A diffusion pump's foreline runs outward, turns up through an elbow and ends in a riser. Water must cool it before and after the elbow, so that oil vapour condenses there. Distances are from the pump's axis, heights from its foot.

- Outward part: axis 247 high, 147 mm outside from 320 to 432 out.
- Elbow: 141.3 mm outside, centre line radius 190.5.
- Riser: axis 625 out, 141 mm outside. Keep the turns between 445 and 580 high, for the elbow's weld and the flange bolts.
- On both cooled stretches the tube's turns may be 27 mm apart at most, centre to centre, and are brazed on.
- Water enters 327 out and leaves 568 high, through tees for 12.7 mm tube. These are 15 mm across, take 7 mm of the tube and must clear the pipe.
- 5.7 l/min at 4 bar, up to 57 °C; bore at least 8 mm.
- No joints between the tees.
- 150 a year.

With no joint allowed, both windings and the link between them come from one length of soft copper tube, about 4.8 m. Soft copper can be wound directly on the welded foreline, which serves as the mandrel, and it brazes well to steel.

The tube is 12.7 mm with a 1.5 mm wall, which leaves a 9.7 mm bore. On the outward part it makes 4.5 turns at 23.5 mm pitch, and on the riser 4.2 turns at 26.5.

Between them the tube leaves the first winding, sweeps round the back of the elbow at 220 mm radius and joins the second. Its two tight bends have a radius of 32 mm, 2.5 times the tube's diameter, so that it doesn't kink.

Each end finishes in a 23 mm straight. The tees are thicker than the tube, and directly on the winding they would cut 1.1 mm into the pipe. The straight carries them about 0.6 mm clear.

CAD program (CadQuery, mm):

```python
"""Foreline coil."""

from math import atan2, cos, degrees, hypot, pi, radians, sin, tan
import cadquery as cq

SOLDER_GAP = 0.05
FORE_X = 625
FORE_Z = 247
RISER_D = 141
LAND_D = 147
TUBE_D, TUBE_WALL, TUBE_BEND, TUBE_GRIP = 12.7, 1.5, 32, 20
CONE_COIL_X, CONE_START, CONE_WOUND, CONE_PITCH = 327, 75, 1605, 23.5
RISER_COIL_Z, RISER_START, RISER_WOUND, RISER_PITCH = 457, -5, 1507, 26.5
FORE_LEAD, SWEEP_R, SWEEP_CORNER = 23, 220, (670, 20, 240)  # the tube sweeps along the back of the elbow


def polar(az, r, z=0):
    return cq.Vector(r * cos(radians(az)), r * sin(radians(az)), z)


def stations(plane, moves):
    """The section's plane before each move and after the last."""
    places = [cq.Location(plane)]
    for word, size, *bend in moves:
        if word == "BEND":
            radius, pitch = bend
            step = (
                cq.Location((radius, pitch * size / 360, 0))
                * cq.Location((0, 0, 0), (0, 1, 0), size)
                * cq.Location((-radius, 0, 0))
            )
        elif word == "FEED":
            step = cq.Location((0, 0, size))
        else:
            step = cq.Location((0, 0, 0), (0, 0, 1), size)
        places.append(places[-1] * step)
    return [cq.Plane(place) for place in places]


def bend_arcs(plane, angle, radius, pitch):
    # A bend, or a helix whose pitch eases in and out over 4 degrees, as a chain of tangent arcs
    count = int(angle // 60) + 1
    marks = [0, *[4 + (angle - 8) * k / count for k in range(count + 1)], angle] if pitch else [0, angle]
    places = [stations(plane, [("BEND", mark, radius, pitch)])[1] for mark in marks]
    if not pitch:
        return [cq.Edge.makeTangentArc(plane.origin, plane.zDir, places[1].origin)]
    ways = [
        (at.zDir + at.yDir * (pitch / (2 * pi * radius) * (0 < mark < angle))).normalized()
        for at, mark in zip(places, marks)
    ]
    arcs = []
    for a, b, s, t in zip(places, places[1:], ways, ways[1:]):
        chord = b.origin - a.origin
        leg = chord.Length**2 / (chord.dot(s + t) + hypot(chord.dot(s + t), (s - t).Length * chord.Length))
        arcs.append(cq.Edge.makeTangentArc(a.origin, s, a.origin + (chord + (s - t) * leg) * 0.5))
        arcs.append(cq.Edge.makeTangentArc(arcs[-1].endPoint(), arcs[-1].tangentAt(1), b.origin))
    return arcs


def centre_line(route):
    places, path = stations(*route), []
    for here, there, (word, *sizes) in zip(places, places[1:], route[1]):
        if word != "TURN":
            path += bend_arcs(here, *sizes) if word == "BEND" else [cq.Edge.makeLine(here.origin, there.origin)]
    return cq.Wire.assembleEdges(path)


def run_between(start, corners, end):
    """The moves from one plane to another round corners (point, radius)."""
    moves = []
    for (corner, radius), (target, _) in zip(corners, [*corners[1:], (end.origin, 0)]):
        here = stations(start, moves)[-1]
        out = here.toLocalCoords(target) - here.toLocalCoords(corner)
        angle = degrees(out.getAngle(cq.Vector(0, 0, 1)))
        moves += [
            ("FEED", (corner - here.origin).Length - radius * tan(radians(angle / 2))),
            ("TURN", degrees(atan2(out.y, out.x))),
            ("BEND", angle, radius, 0),
        ]
    toward = stations(start, moves)[-1].toLocalCoords(end.origin + end.xDir)
    return [*moves, ("FEED", toward.z), ("TURN", degrees(atan2(toward.y, toward.x)))]


def foreline_coil_route():
    """Round the cone, along the back of the elbow, and up the riser."""
    leg = TUBE_GRIP + 1.4 * TUBE_BEND
    cone_r, riser_r = ((d + TUBE_D) / 2 + SOLDER_GAP for d in (LAND_D, RISER_D))
    start = cq.Plane(
        cq.Location((CONE_COIL_X, 0, FORE_Z), (1, 0, 0), CONE_START)
        * cq.Location(cq.Plane((0, 0, cone_r), (0, 0, -1), (0, 1, 0)))
        * cq.Location((0, 0, -FORE_LEAD))
    )
    on_cone = [("FEED", FORE_LEAD), ("BEND", CONE_WOUND, cone_r, -CONE_PITCH)]
    leave = stations(start, on_cone)[-1]
    enter = cq.Plane(
        polar(RISER_START, riser_r, RISER_COIL_Z) + cq.Vector(FORE_X, 0, 0),
        polar(RISER_START, -1),
        polar(RISER_START - 90, 1),
    )
    corners = [
        (leave.origin + leave.zDir * leg, TUBE_BEND),
        (cq.Vector(*SWEEP_CORNER), SWEEP_R),
        (enter.origin - enter.zDir * leg, TUBE_BEND),
    ]
    return start, [
        *on_cone,
        *run_between(leave, corners, enter),
        ("BEND", RISER_WOUND, riser_r, -RISER_PITCH),
        ("FEED", FORE_LEAD),
    ]


route = foreline_coil_route()
d = TUBE_D
wall = TUBE_WALL

result = (
    cq.Workplane(route[0])
    .circle(d / 2)
    .circle(d / 2 - wall)
    .sweep(centre_line(route), transition="transformed")
)
```
